A vehicle's hull has an open load bay in front and dry electronics behind. This wall parts them and ties the hull's two sides together. 12 a year.

Datum: y from the hull's middle, z up from the ground, depth back from the bay's end face, in mm.
- Side walls at y ±194: M5 screws at z 235, 320, 400, depth 5.
- Belly plate at z 168: M4 from below at y ±50 and ±140, depth 5.
- Rear deck, from z 438 to 450, begins at depth 10: M4 screws into its edge at y ±73, z 444, put in from the bay with their heads sunk.
- Seven M16 cable glands, thread 7 long with a 5 mm nut (22 across flats): y 0, ±32 at z 200; y ±160 at z 200 and 240.
- A shifting load may lean on it with 250 N.
- Rain in the bay, none behind: the wall's seams with sides, belly and deck, and the screws through them, are set in polyurethane sealant.

The edges need depth for screws and the glands need the opposite: 7 mm of thread less a 5 mm nut leaves 2 mm of wall. A 10 mm 6061 plate with milled pockets gives both.

Six pockets, each 114 x 120.5, go in from the rear and leave a 2 mm skin. The bay side stays flat and easy to clean, and the 6 mm ribs behind it back the skin against a shifting load. The lowest pockets begin at z 185. That leaves 17 mm below them for the M4 threads, 11 deep, and still clears the gland nuts, whose corners reach down to about 187.

The wall runs up to z 450 and the rear deck butts against it, so its two M4 screws pass straight through the solid top edge. Their heads are sunk 4.5 mm. The side threads sit in the middle of the 10 mm edge.

The part in CadQuery (millimetres):

```python
"""Bay wall. Parts the wet bay from the electronics; each cable passes it in a gland.

Here x runs across the hull (the brief's y), y is up from the ground (the brief's z), and z is the depth, with the bay's end face at z = 0.
"""

import cadquery as cq

PITCH = {3: 0.5, 4: 0.7, 5: 0.8, 6: 1, 8: 1.25}
TAP_DRILL = {3: 2.5, 4: 3.3, 5: 4.2, 6: 5, 8: 6.8}
CLEARANCE = {3: 3.4, 4: 4.5, 5: 5.5, 6: 6.6}
COUNTERBORE = {4: 8, 5: 9.5, 6: 11}
HEAD_SUNK = 0.5  # a cap head lies this far under the face
HULL_IN = 194
BELLY_Z = 168
DECK_Z = 450
SKIN = 2
WALL_T = 10
WALL_SCREWS, WALL_FEET, WALL_TOP_SCREW = (235, 320, 400), (-140, -50, 50, 140), 73
WALL_RIM, WALL_RIB = 17, 6
DECK_T = 12
DECK_UNDER = DECK_Z - DECK_T
BAY_LANES, GLAND_Y = {"middle": (171, 200), "front": (185, 240)}, 160  # the wheels' cables under the bay floor, as (y, z)
BATTERY_LEADS = {"plus": (-108, 128, -32), "charge": (78, 110, 0), "minus": (108, 128, 32)}
BATTERY_LEAD_Z = 200
GLANDS = [*((y, BATTERY_LEAD_Z) for *_, y in BATTERY_LEADS.values()), *((way * GLAND_Y, z) for _, z in BAY_LANES.values() for way in (-1, 1))]
GLAND_HOLE = 16.2


def tapped(body, plane, spots, m, depth):
    """Blind tapped holes; the plane's normal points from the mouth into the open."""
    return (
        body.copyWorkplane(cq.Workplane(plane))
        .pushPoints(spots)
        .hole(m, depth)
        .pushPoints(spots)
        .hole(TAP_DRILL[m], depth + 2 * PITCH[m])
    )


def cross_wall(top):
    """A plate between the side plates, with six lightening pockets in the face at z = WALL_T."""
    low = BELLY_Z + WALL_RIM
    wide, high = (2 * (HULL_IN - WALL_RIM) + WALL_RIB) / 3, (DECK_UNDER - 6 - low + WALL_RIB) / 2
    plate = cq.Workplane("XY", origin=(0, BELLY_Z, 0)).box(
        2 * HULL_IN, top - BELLY_Z, WALL_T, centered=(True, False, False)
    )
    pockets = (
        cq.Workplane("XY", origin=(0, low + high - WALL_RIB / 2, SKIN))
        .rarray(wide, high, 3, 2)
        .rect(wide - WALL_RIB, high - WALL_RIB)
        .extrude(WALL_T - SKIN)
        .edges("|Z")
        .fillet(9)
    )
    plate = plate.cut(pockets)
    for way in (-1, 1):
        side = cq.Plane(origin=(way * HULL_IN, 0, WALL_T / 2), xDir=(0, 1, 0), normal=(way, 0, 0))
        plate = tapped(plate, side, [(z, 0) for z in WALL_SCREWS], 5, 11)
    belly = cq.Plane(origin=(0, BELLY_Z, WALL_T / 2), xDir=(1, 0, 0), normal=(0, -1, 0))
    return tapped(plate, belly, [(y, 0) for y in WALL_FEET], 4, 11)


wall = cross_wall(DECK_Z)

# deck screws, with their heads in the face at z = 0
end_face = cq.Plane(origin=(0, DECK_Z - DECK_T / 2, 0), xDir=(1, 0, 0), normal=(0, 0, -1))
wall = (
    wall.copyWorkplane(cq.Workplane(end_face))
    .pushPoints([(way * WALL_TOP_SCREW, 0) for way in (-1, 1)])
    .cboreHole(CLEARANCE[4], COUNTERBORE[4], 4 + HEAD_SUNK, WALL_T)
)

# cable glands, through the pocket floors
wall = (
    wall.copyWorkplane(cq.Workplane("XY", origin=(0, 0, SKIN)))
    .pushPoints(GLANDS)
    .hole(GLAND_HOLE, SKIN)
)

result = wall
```
